Last gear of a stairlift drive, 5,000 a year, greased for life. It turns the output shaft at 32 rpm, both ways, with 60 N m and 135 at the peak.

From the shaft shoulder it rests on, in mm:

- Shaft: 29.96 across, shoulder 36, seat 29.5 long; a spacer presses on the gear's far face at 30. Key 8 × 7 × 25, 4 deep in the shaft, its middle at 15.
- Pinion: 13 teeth, module 1.75, 20°, shift 0.5, teeth from 6 to 18.5; axis 59.0 away, ratio 4.08.
- On the pinion's axis, a worm wheel 52 across reaches up to 3, its hub, 30 across, up to 6, and a bearing 35 across starts at 19.5. The gear passes between them.
- Under the rim, 39 from the gear's axis, a pillar of the gear case reaches up to 6.3.

The ratio gives 53 teeth. Plain gears would mesh at 57.75 mm; the longer centre distance is filled by profile shift, 0.29 module here on top of the pinion's.

The toothed rim has to slip between worm wheel and bearing. It lies from 7 to 18.5 mm, which leaves 1 mm to the wheel's hub, 1 to the bearing and 0.7 to the case's pillar. At peak the teeth carry about 3 kN on 11.5 mm of width, roughly 600 MPa at the root, so the gear is case-hardened 16MnCr5.

The key needs more length than the rim has, so a hub 46 mm across fills all 30 mm between shoulder and spacer. At peak the key presses with 9 kN on 3 × 17 mm, or 176 MPa. Above the keyway the hub still has 4.7 mm of metal.

Turned from bar, more than half the steel would become chips, so the blank is forged. It is then turned, broached, hobbed and hardened, and the bore is ground.

The model, in build123d:

```python
"""Output gear. Spur gear keyed to the output shaft. Z runs along its axis toward the spacer; the shaft shoulder lies at z = 3."""

import math
from build123d import *

LEAD_IN, SMALL_LEAD_IN = 0.5, 0.3
CENTRE_DEPTH = 2.5  # 60 degree centre holes for grinding
DRAFT = 1
PRESSURE_ANGLE = 20
SPUR_MODULE = 1.75
GEAR_TEETH = 53
SPUR_BACKLASH = 0.08
GEAR_SHIFT = 0.29


def polar(r, angle, about=(0, 0)):
    return about[0] + r * math.cos(math.radians(angle)), about[1] + r * math.sin(math.radians(angle))


TUBE_L = 128
GEAR_FROM, GEAR_TO, GEAR_BORE, GEAR_HUB_D, GEAR_HUB_FROM, GEAR_HUB_TO = 10, 21.5, 30, 46, 3, 33
GEAR_STEPS = [(GEAR_HUB_D, GEAR_HUB_FROM, GEAR_FROM), (SPUR_MODULE * (GEAR_TEETH + 2 + 2 * GEAR_SHIFT), GEAR_FROM, GEAR_TO), (GEAR_HUB_D, GEAR_TO, GEAR_HUB_TO)]
GEAR_KEY = (8, 7, 25, 4, (GEAR_HUB_FROM + GEAR_HUB_TO) / 2)
KEY_ROOF = 0.3


def lean(height, angle=DRAFT):
    return abs(height) * math.tan(math.radians(angle))


def radial(at=(0, 0), angle=0, frame=Plane.XY):
    """The plane of (radius, height) through a point of a frame."""
    return Plane(frame.location * Pos(*at) * Rot(0, 0, angle) * Rot(90, 0, 0))


def outline(corners, plane=Plane.XY):
    """A closed sketch through corners (u, v) or (u, v, radius)."""
    with BuildSketch(plane) as sketch:
        Polygon(*[corner[:2] for corner in corners], align=None)
        for u, v, *radius in corners:
            if any(radius):
                fillet(sketch.vertices().sort_by_distance((u, v, 0))[0], radius[0])
    return sketch.sketch


def turned(corners, at=(0, 0), frame=Plane.XY, mode=Mode.ADD):
    """Revolves a profile of (radius, height) about the upright through a point."""
    plane = radial(at, 200, frame)
    revolve(outline(corners, plane), Axis(plane.origin, plane.y_dir), mode=mode)


def sleeve(bore, d, z0, z1, mode=Mode.ADD):
    turned([(bore / 2, z0), (d / 2, z0), (d / 2, z1), (bore / 2, z1)], mode=mode)


def lead_in(d, neighbour):
    """A low shoulder takes a smaller chamfer, so that a face is left to stop on; a step between two fits is all chamfer."""
    return LEAD_IN if d - neighbour > 5.5 else min(SMALL_LEAD_IN, (d - neighbour) / 2)


def step_corners(steps):
    """The (radius, height) outline of a stepped shaft, with a lead-in on every outside corner."""
    corners, sizes = [], [0, *(step[0] for step in steps), 0]
    for (d, z0, z1), before, after in zip(steps, sizes, sizes[2:]):
        first, last = lead_in(d, before), lead_in(d, after)
        corners += [(d / 2 - first, z0), (d / 2, z0 + first)] if d > before else [(d / 2, z0)]
        corners += [(d / 2, z1 - last), (d / 2 - last, z1)] if d > after else [(d / 2, z1)]
    return [corner for corner, last in zip(corners, [(0, 0), *corners]) if math.dist(corner, last) > 0.001]


def stepped(steps, bore=0, grooves=()):
    """A turned shaft with its centre holes, or a hub with its bore; grooves are (diameter, from, width)."""
    z0, z1, r = steps[0][1], steps[-1][2], bore / 2
    mouth, depth = (r + LEAD_IN, LEAD_IN) if bore else (lean(CENTRE_DEPTH, 30), CENTRE_DEPTH)
    turned([*step_corners(steps), (mouth, z1), (r, z1 - depth), (r, z0 + depth), (mouth, z0)])
    for d, z, width in grooves:
        sleeve(d, d + 3, z, z + width, Mode.SUBTRACT)


def keyway_reach(key, bore):
    return bore / 2 + key[1] - key[3] + KEY_ROOF


def keyway(key, bore, play=0):
    """The broached way through a hub."""
    Box(keyway_reach(key, bore), key[0] + play, 4 * TUBE_L, align=(Align.MIN, Align.CENTER, Align.CENTER), mode=Mode.SUBTRACT)


def tooth_gaps(teeth, shift, z):
    """The gaps of an involute spur gear at height z; a tooth stands on +X."""
    pitch_r, pressure = SPUR_MODULE * teeth / 2, math.radians(PRESSURE_ANGLE)
    base_r, root_r, over_r = pitch_r * math.cos(pressure), pitch_r + (shift - 1.25) * SPUR_MODULE, pitch_r + (shift + 1.2) * SPUR_MODULE
    width = math.pi * SPUR_MODULE / 2 + SPUR_BACKLASH - 2 * shift * SPUR_MODULE * math.tan(pressure)

    def half_gap(r):
        roll = math.acos(min(base_r / r, 1))
        return math.degrees(width / 2 / pitch_r + math.tan(roll) - roll - math.tan(pressure) + pressure)

    start_r = max(base_r, root_r)
    radii = [start_r + (over_r - start_r) * (k / 5) ** 1.5 for k in range(6)]
    with BuildSketch() as gap:
        with BuildLine():
            left, right = ([polar(r, side * half_gap(r)) for r in radii] for side in (1, -1))
            roots = [polar(root_r, side * half_gap(start_r)) for side in (1, -1)] if base_r > root_r else []
            Spline(*right)
            ThreePointArc(right[-1], (over_r, 0), left[-1])
            Spline(*left[::-1])
            Polyline(left[0], *roots, right[0])
        make_face()
    with BuildSketch(Plane.XY.offset(z)) as gaps:
        with PolarLocations(0, teeth, 180 / teeth):
            add(gap.sketch)
    return gaps.sketch


with BuildPart() as gear:
    stepped(GEAR_STEPS, GEAR_BORE)
    keyway(GEAR_KEY, GEAR_BORE)
    extrude(tooth_gaps(GEAR_TEETH, GEAR_SHIFT, GEAR_FROM), GEAR_TO - GEAR_FROM, dir=(0, 0, 1), mode=Mode.SUBTRACT)

result = gear.part
```
